Design the bottom end of a single-acting lifting ram. It closes a tube of 58 mm outside and 50 mm bore, which is welded to it, and stands on a 25 mm foot plate with a 30.5 mm hole; the plate's top face is the datum. Oil comes in from below through a hose-burst valve with an M16x1.5 thread, 11 mm long. When the mast is down, the piston rests on the base and should push any air out through the oil port. The ram pushes with up to 27.5 kN at 140 bar, and at the end of its stroke the same force pulls on the tube. It must not lift off the plate. Each truck has two, so 600 a year.

Everything here is round and on one axis, so the base is turned from bar. S355 welds well to the tube.

The 58 mm body stands on the foot plate and spreads 27.5 kN at about 15 MPa. A 30 mm peg goes through the plate, and a groove just below the plate takes a retaining ring, which keeps the ram from lifting. If the groove started only 0.1 mm below a plate of just 25 mm, the ring would often not go in, because rolled plate with its paint is often thicker than that allows. Such plate may be 1.3 mm over size, and paint adds up to 0.2 mm. So the groove lies 1.5 mm further down, between 26.6 and 28.2 mm below the datum, and the peg ends 31 mm below it, which leaves 2.8 mm of steel under the groove. Shim rings take up the play, which is 1.6 mm under a bare plate of just 25 mm. The burst valve seats on the peg's end, and the designer of the pipe below it is asked to end the pipe 1 mm lower to suit. On top, a plug of 49.8 mm reaches 8 mm into the tube. It centres the tube and backs the weld. At full stroke the tube wall beside that weld carries 27.5 kN on 679 mm², or 40 MPa. A square shoulder would close against the tube's end, so a weld from outside would not reach through the 4 mm wall and would leave an open root to the oil. The shoulder's rim therefore has a 3 mm bevel at 45°. That leaves a 1 mm land for the tube to stand on, and the weld can melt through it to the plug.

The oil way is a straight 14.5 mm hole from end to end. That is also the core size for the M16x1.5 thread, which is cut 14 mm deep in the peg. The top face is flat, so the piston comes down square on it and drives the air out through the hole in the middle.

CAD program (CadQuery, mm):

```python
"""Main ram base."""

import cadquery as cq

CAP_T = 25
MAIN_RAM = dict(tube=58, bore=50)
RAM_BASE = 45
RAM_PEG = 30
PLATE_OVER = 1.5  # a rolled foot plate may be 1.3 over size, and its paint adds 0.2; shim rings take up the play
WELD_BEVEL = 3  # opens the joint, so that the weld reaches the plug
PORT_DEEP = 14
CIRCLIP = {20: (19, 1.2), 25: (23.9, 1.2), 30: (28.6, 1.5), 45: (42.5, 1.75)}  # DIN 471: groove, thickness
PORT = 16
FINE = 1.5

r, plug, peg, (groove, t) = MAIN_RAM["tube"] / 2, MAIN_RAM["bore"] / 2 - 0.1, RAM_PEG / 2, CIRCLIP[RAM_PEG]
clip, end = -CAP_T - PLATE_OVER - 0.1, -CAP_T - 6

base = (
    cq.Workplane("XZ")
    .polyline([
        (0, end), (peg - 1, end), (peg, end + 1),
        (peg, clip - t - 0.1), (groove / 2, clip - t - 0.1), (groove / 2, clip), (peg, clip),
        (peg, 0), (r, 0), (r, RAM_BASE - 8 - WELD_BEVEL), (r - WELD_BEVEL, RAM_BASE - 8),
        (plug, RAM_BASE - 8), (plug, RAM_BASE - 1), (plug - 1, RAM_BASE), (0, RAM_BASE),
    ])
    .close()
    .revolve(360, (0, 0), (0, 1))
    .faces("<Z")
    .workplane(origin=(0, 0, end))
    .cboreHole(PORT - FINE, PORT, PORT_DEEP)
)

result = base
```
